Between a ground ceramic fuse body and its 51 x 57 mm aluminium end plate, this seal keeps in quartz sand with grains down to 0.2 mm, at up to 110 °C and under a brief burst of pressure, in a clamped gap of 0.5 mm. From the plate's centre, with y to the rear, it must let through a 25 x 6 mm round-edged blade at y = 3, whose 7.6 mm shoulders at y = -6.5 and 12.5 bear directly on the plate; four 3.5 mm screws at x = ±20.5, y = ±23.5; and a 6 mm round cup at y = -16.5. A sliding stem runs in a body channel of 11.5 x 2.6 mm at y = -25, which must stay open but closed off at the front, where the plate carries on as a 25 mm wide lug; the yearly need is 200,000.

The screws must pull down on something that hardly creeps at 110 °C, so the seal is hard aramid paper, 0.5 mm thick, rather than rubber. A steel-rule die cuts it, and that die wants holes and webs of about 3 mm.

The blade's opening follows its flats exactly, to stop sand. Two 7.9 mm eyes at its ends let the shoulders reach the plate. Screw holes of 4 mm leave 3 mm to the edge, and the cup's hole is 6.1 mm.

The stem's slot is 11.5 x 3 mm. It is set 0.2 mm forward, so that its rear edge lines up with the channel and the wall towards the sand stays fully covered. In front of it the sheet would be only 1.8 mm wide, so a 17.5 mm tongue under the lug brings that web to 3 mm.

The model, in FreeCAD:

```python
"""Gasket."""

import math

import FreeCAD as App
import Part
from FreeCAD import Vector

BLADE_W = 25
BLADE_T = 6
BLADE_Y = 3
CHANNEL_W, CHANNEL_D = 11.5, 2.6
GASKET_T, GASKET_R = 0.5, 0.5  # hard sheet: the screws pull the plate down solid on it
GASKET_HOLE, GASKET_PORT, GASKET_EYE, GASKET_WEB = 4, 6.1, 7.9, 3
PLATE_W = 51
PLATE_D = 57
PLATE_R = 5
PORT_Y = -16.5
STEM_Y = -25
GASKET_SLOT_Y = STEM_Y - (GASKET_WEB - CHANNEL_D) / 2  # the slot is one web wide, and leaves the wall behind it covered
SCREW_X, SCREW_Y = 20.5, 23.5
SCREWS = [(i * SCREW_X, j * SCREW_Y) for i in (-1, 1) for j in (-1, 1)]
EDGE_Y = (BLADE_W - BLADE_T) / 2  # from the blade's middle to the centre of a round edge
EDGES = [(0, BLADE_Y - EDGE_Y), (0, BLADE_Y + EDGE_Y)]


def rounded(corners):
    """A face from square corners that each have a radius."""
    points = [Vector(x, y, 0) for x, y, r in corners]
    arcs = []
    for i, (x, y, r) in enumerate(corners):
        p = points[i]
        a = (points[i - 1] - p).normalize() * r
        b = (points[(i + 1) % len(points)] - p).normalize() * r
        middle = p + (a + b) * (1 - math.sqrt(0.5))
        arcs.append((p + a, middle, p + b))
    edges = []
    for i, arc in enumerate(arcs):
        edges.append(Part.LineSegment(arcs[i - 1][2], arc[0]).toShape())
        edges.append(Part.Arc(*arc).toShape())
    return Part.Face(Part.Wire(edges))


def slot(start, end, width, radius):
    """A face of two round eyes about start and end, joined by a straight slot."""
    a, b = Vector(*start), Vector(*end)
    along = (b - a).normalize()
    side = Vector(-along.y, along.x, 0) * (width / 2)
    inset = along * math.sqrt(radius**2 - (width / 2) ** 2)  # from an eye's centre to where the slot meets it
    a1, a2 = a + inset + side, a + inset - side
    b1, b2 = b - inset - side, b - inset + side
    return Part.Face(Part.Wire([
        Part.Arc(a1, a - along * radius, a2).toShape(),
        Part.LineSegment(a2, b1).toShape(),
        Part.Arc(b1, b + along * radius, b2).toShape(),
        Part.LineSegment(b2, a1).toShape(),
    ]))


def gasket_outline(flag_slot):
    """Corners of a gasket; a tongue under the lug shuts the stem's slot in front"""
    half = [(PLATE_W / 2, PLATE_D / 2, PLATE_R), (PLATE_W / 2, -PLATE_D / 2, PLATE_R)]
    if flag_slot:
        x = CHANNEL_W / 2 + GASKET_WEB
        half += [(x, -PLATE_D / 2, GASKET_R), (x, GASKET_SLOT_Y - 1.5 * GASKET_WEB, GASKET_R)]
    return half + [(-x, y, r) for x, y, r in reversed(half)]


flag_slot = True
up = Vector(0, 0, GASKET_T)

sheet = rounded(gasket_outline(flag_slot)).extrude(up)
sheet = sheet.cut(slot(EDGES[0], EDGES[1], BLADE_T, GASKET_EYE / 2).extrude(up))
for x, y in SCREWS:
    sheet = sheet.cut(Part.makeCylinder(GASKET_HOLE / 2, GASKET_T, Vector(x, y, 0)))
sheet = sheet.cut(Part.makeCylinder(GASKET_PORT / 2, GASKET_T, Vector(0, PORT_Y, 0)))
if flag_slot:
    x = (CHANNEL_W - GASKET_WEB) / 2
    stem_slot = slot((-x, GASKET_SLOT_Y), (x, GASKET_SLOT_Y), GASKET_WEB, GASKET_WEB / 2)
    sheet = sheet.cut(stem_slot.extrude(up))

result = sheet
Part.show(result)
```
